A crawler is lowered into manholes by a wire loop, and a pair of these holds the loop's ends to the flat top of the aluminium hull. The loop is 5 mm wire whose end lies level, 10.5 mm above the hull, and swings through about 167 degrees; its leg runs 12.5 mm outboard of the middle of this part, and an M5 nut on the wire's end closes the inboard side. A snatch of 300 N on the loop puts 150 N on each leg, upward or along the hull, in sewage and grit. The year's build takes 400.

With the leg 12.5 mm off to one side, the pull tries to tip the lug as well as lift it, and the foot has to answer both. I mill it from 6061-T6 and anodise it.

The eye is 5.3 mm for 5 mm wire, loose enough to swing when dirty. It runs through 9 mm of metal, which keeps the wire square. The head round it has a 6 mm radius, so 3.35 mm of wall remains.

The foot is 30 mm long and 4 thick, with an M3 screw 11 mm each side of the eye. That leaves the cap heads clear of the 12 mm wide upright.

For an upward pull the lug pivots on its inboard edge, 4.5 mm from the screws and 17 mm from the leg: 150 × 17 / 4.5 = 570 N, or 285 N a screw. That is a light load for M3.

The part in build123d (millimetres):

```python
"""Bail lug. Its eye lies on the y axis"""

from functools import cache
from build123d import *

BOTH = (-1, 1)
LEFT = (0, -1, 0)
UP = (0, 0, 1)
LEAD_IN = 0.3
CLEARANCE = {1.6: 1.8, 2: 2.4, 2.5: 2.9, 3: 3.4, 4: 4.5}  # ISO 273 medium
TYRE_D = 150
AXLE_Z = TYRE_D / 2
HULL_H = 70
HULL_TOP = AXLE_Z + HULL_H / 2
BAIL_D = 5
BAIL_PIVOT = (-54, 120.5)
LUG_T = 9
LUG_L = 30
LUG_FOOT = 4
LUG_R = 6
LUG_SCREW_X = 11


def section(*corners):
    """The half section of a turned piece, from corners (diameter, z) or (diameter, z, chamfer)."""
    spots, points = [Vector(c[0] / 2, c[1]) for c in corners], []
    for k, (corner, spot) in enumerate(zip(corners, spots)):
        beside = (spots[k - 1], spots[(k + 1) % len(spots)])
        points += [spot + (other - spot).normalized() * corner[2] for other in beside] if len(corner) > 2 else [spot]
    with BuildSketch(Plane.XZ) as half:
        Polygon(*points, align=None)
    return half.sketch


@cache
def cutter(*corners):
    """What a hole takes out: corners (diameter, depth) from its mouth to its floor."""
    with BuildPart() as tool:
        revolve(section((0, 0), *[(d, -depth) for d, depth in corners], (0, -corners[-1][1])), Axis.Z)
    return tool.part


def plain(d, depth):
    return cutter((d, 0), (d, depth))


def seat(d, depth, *further):
    """A bore with a lead-in, and further steps (diameter, depth) behind it."""
    corners = [(d + 2 * LEAD_IN, 0), (d, LEAD_IN), (d, depth)]
    for step, deeper in further:
        corners += [(step, corners[-1][1]), (step, deeper)]
    return cutter(*corners)


def holes(tool, facing, points):
    """Sinks a hole feature into a face that looks toward facing, at each point."""
    with Locations(*[Plane(origin=p, z_dir=facing) for p in points]):
        add(tool, mode=Mode.SUBTRACT)


foot = HULL_TOP - BAIL_PIVOT[1]
with BuildPart() as lug:
    with BuildSketch(Plane.XZ):
        Circle(LUG_R)
        with Locations((0, foot)):
            Rectangle(2 * LUG_R, -foot, align=(Align.CENTER, Align.MIN))
            Rectangle(LUG_L, LUG_FOOT, align=(Align.CENTER, Align.MIN))
    extrude(amount=LUG_T / 2, both=True)
    holes(seat(BAIL_D + 0.3, LUG_T), LEFT, [(0, -LUG_T / 2, 0)])
    holes(plain(CLEARANCE[3], LUG_FOOT), UP, [(s * LUG_SCREW_X, 0, foot + LUG_FOOT) for s in BOTH])

result = lug.part
```
